Between the uprights of a router's gantry, 660 mm apart, two horizontal ribs 15 mm thick lie one above the other with their middles 126 mm apart, and this part must close the open back between them, where a motor and its belt run. A cable chain slides along the top of the upper rib, up to 24 mm above it, with its rear side 40 mm ahead of the ribs' rear edges, and must be kept from wandering backward. Both rear edges have M3 threads at 95 and 280 mm either side of the middle; the motor must stay easy to reach, and 120 are needed a year.

One folded sheet can do both jobs. The back panel covers both ribs down to the lower one's underside. Above the upper rib it turns forward for about 38 mm and then down again, and this front lip is the chain's guide.

The lip's face stands 2 mm behind the chain, so it touches only when the chain strays. Its top is 17.5 mm above the rib, against the chain's 24 mm, and its lower edge ends 0.5 mm above the rib. The two folds also stiffen the long upper edge.

The sheet is 1.5 mm 5052, cut by laser and bent twice at an inside radius of 1.5 mm. At 659 mm long it has 0.5 mm at each upright. Eight M3 screws hold it from the rear, and without them it lifts straight off the motor's space.

CAD program (build123d, mm):

```python
"""Gantry cover. Guides the cable chain with its front lip and closes the gantry's back.

Drawn in its place on the router: x = 0 is midway between the uprights, y runs to the rear and z up;
the ribs' rear edges lie at y = 236, the upper rib's top at z = 466.5.
"""

from functools import cache
from build123d import *

REAR = (0, 1, 0)
UP = (0, 0, 1)
CLEAR = {2: 2.4, 2.5: 2.9, 3: 3.4, 4: 4.5, 5: 5.5, 6: 6.6, 8: 9}
SHEET = 1.5
BASE_W = 660
UPRIGHT_FRONT = 119
X_AXIS_Z = 396
RIB_T, RIB_D, RIB_Z = 15, 117, (X_AXIS_Z - 63, X_AXIS_Z + 63)
RIB_REAR, SHELF_Z = UPRIGHT_FRONT + RIB_D, RIB_Z[1] + RIB_T / 2
LID_L, LID_FRONT, LID_TOP, LID_SCREW_X = BASE_W - 1, 198, 484, (-280, -95, 95, 280)


def at(origin, z=UP, x=None):
    return Location(Plane(origin, x_dir=x, z_dir=z))


def on(way, level, points):
    """Places on the face that looks along way and lies at level; points give the other two coordinates."""
    k = [abs(w) for w in way].index(1)
    return [at((*p[:k], level, *p[k:]), way) for p in points]


@cache
def turned(*outline):
    """A solid of revolution about z from (radius, z) corners."""
    with BuildPart() as part:
        with BuildSketch(Plane.XZ):
            with BuildLine():
                Polyline(*outline, close=True)
            make_face()
        revolve(axis=Axis.Z)
    return part.part


def holes(places, *steps, lead_in=0):
    """Stepped holes, (diameter, depth) from the mouth inward."""
    outline, top = [(0, 0)], lead_in
    if lead_in:
        outline.append((steps[0][0] / 2 + lead_in, 0))
    for d, depth in steps:
        outline += [(d / 2, -top), (d / 2, -depth)]
        top = depth
    with Locations(*places):
        add(turned(*outline, (0, -top)), mode=Mode.SUBTRACT)


def folded(plane, line, t):
    """The section of a sheet whose middle follows line, bent at an inside radius of one thickness."""
    with BuildSketch(plane) as sketch:
        with BuildLine():
            FilletPolyline(*line, radius=1.5 * t)
        trace(line_width=t)
    return sketch.sketch


LID_LINE = [(LID_FRONT + SHEET / 2, SHELF_Z + 0.5), (LID_FRONT + SHEET / 2, LID_TOP - SHEET / 2),
            (RIB_REAR + SHEET / 2, LID_TOP - SHEET / 2), (RIB_REAR + SHEET / 2, RIB_Z[0] - RIB_T / 2)]
LID_SCREWS = on(REAR, RIB_REAR + SHEET, [(x, z) for x in LID_SCREW_X for z in RIB_Z])

with BuildPart() as part:
    extrude(folded(Plane.YZ, LID_LINE, SHEET), amount=LID_L / 2, both=True)
    holes(LID_SCREWS, (CLEAR[3], SHEET))

result = part.part
```
